Design the middle pair of legs of a toy robot that walks by shaking.

- **Datum:** x = 0 on the body's centre line, y = 0 on the line where the pair crosses the body (positive to the rear), z = 0 on the table.
- **Seat:** the pair crosses on a card whose top is at z = 29.8. A second card, 3 mm thick and 41 mm wide like the first, is glued down on top.
- **Pegs:** three, 2.8 mm thick, stand at (0, 4.2) and (±14, 2.7).
- **Shell:** its sides are at x = ±20 and its top at z = 53. The legs are glued to it on their way up.
- **Reach:** feet 80 to 120 mm from the centre line.
- **Running load:** 1 N per foot, at about 120 Hz.
- **Steering:** a child bends each leg by hand. It must stay bent, and the pair must not roll in its seat.
- **Feet:** no sharp end towards table or fingers.
- 1,000 pairs a year.

One part has to spring at 120 Hz and still take a new shape from a child's hand. Soft galvanised steel wire does both, and one length bent on the wire bender makes both legs.

- **Diameter, 2.2 mm:** the longest lever from foot to hip is 92 mm. At 1 N that gives about 88 MPa, against 235 MPa yield. Full bending takes 235 × 2.2³/6 = 417 N mm, or 4.5 to 6.8 N of upward push at the foot.
- **Against rolling:** a V crank lies flat between the cards, its tip 6.9 mm off the straight run. Its 2.7 mm bend runs round the middle peg with about 0.2 mm of play; the outer pegs hold the straight runs.
- **Hips:** the wire rises at x = ±23, clear of the shell but near enough to glue, to level thighs at z = 54.
- **Feet:** a single 165 degree hook with a 4.4 mm tail and a chamfered tip.

The two shins start with different splay, 39 and 19 degrees; the builder trims them.

CAD program (build123d, mm):

```python
"""Middle legs."""

import math
from build123d import *

DECK_Z = 35  # top of the upper card, on which the shell stands
CARD_T = 3
WIRE_D, WIRE_CHAMFER = 2.2, 0.3
KNEE_Z = 54  # the thighs are level
HIP_X = {"front": 24.5, "middle": 23, "rear": 23.1}
ROOT_R, HIP_R = 2.7, 5
HOOK_R, HOOK_ANGLE, HOOK_TIP = 2.7, 165, 2 * WIRE_D  # each foot is one bend in one plane, with a tail that the bender can hold
STANCE = {
    "front": {-1: (41.5, 3, 22, -28, 40), 1: (41.5, 3, 20, -25, 50)},
    "middle": {-1: (46.5, -2, 39, -17, 10), 1: (42.5, 10, 19, -2, 60)},
    "rear": {-1: (43.5, 6, 35, 26, 10), 1: (44, 1, 25, 15, 60)},
}
CRANK, CRANK_WAYS = 8, {"front": 1, "middle": 1, "rear": -1}  # its depth and half width, and the way along y that it points
SADDLE_Z = DECK_Z - CARD_T - WIRE_D / 2


def tan(degrees):
    return math.tan(math.radians(degrees))


def crank_corners(way):
    return [Vector(-CRANK, 0, SADDLE_Z), Vector(0, way * CRANK, SADDLE_Z), Vector(CRANK, 0, SADDLE_Z)]


def leg_corners(pair):
    """Corners of a pair's centre line from tip to tip, and the bend radius at each inner one."""
    halves = []
    for side, (thigh, sweep_back, splay, rake, turn) in STANCE[pair].items():
        root = Vector(side * HIP_X[pair], 0, SADDLE_Z)
        hip = Vector(root.X, 0, KNEE_Z)
        knee = hip + Vector(side, tan(sweep_back), 0).normalized() * thigh
        shin = Vector(side * tan(splay), tan(rake), -1) * (KNEE_Z - WIRE_D / 2)
        down, along = shin.normalized(), Vector(side, 0, 0).rotate(Axis.Z, -side * turn)
        reach = HOOK_R * tan(HOOK_ANGLE / 2)
        corner = knee + shin + down * (reach - HOOK_R * tan(down.get_angle(along) / 2))  # the hook's round just touches the floor
        tip = corner + down.rotate(Axis((0, 0, 0), down.cross(along)), HOOK_ANGLE) * (reach + HOOK_TIP)
        halves.append([root, hip, knee, corner, tip])
    radii = [ROOT_R, HIP_R, HIP_R, HOOK_R]
    return halves[0][::-1] + crank_corners(CRANK_WAYS[pair]) + halves[1], radii[::-1] + [ROOT_R] * 3 + radii


def rounded_path(corners, radii):
    """Straight runs through the corners, joined by arcs."""
    with BuildLine() as path:
        start = corners[0]
        for before, corner, after, radius in zip(corners, corners[1:], corners[2:], radii):
            way_in, way_out = (corner - before).normalized(), (after - corner).normalized()
            reach = radius * tan(way_in.get_angle(way_out) / 2)
            Line(start, corner - way_in * reach)
            start = corner + way_out * reach
            TangentArc(corner - way_in * reach, start, tangent=way_in)
        Line(start, corners[-1])
    return path.wire()


def bent_wire(corners, radii):
    path = rounded_path(corners, radii)
    with BuildPart() as wire:
        with BuildSketch(Plane(path @ 0, z_dir=path % 0)):
            Circle(WIRE_D / 2)
        sweep(path=path)
    return wire.part


pair = "middle"

with BuildPart() as legs:
    add(bent_wire(*leg_corners(pair)))
    chamfer(legs.faces().filter_by(GeomType.PLANE).edges(), WIRE_CHAMFER)

result = legs.part
```
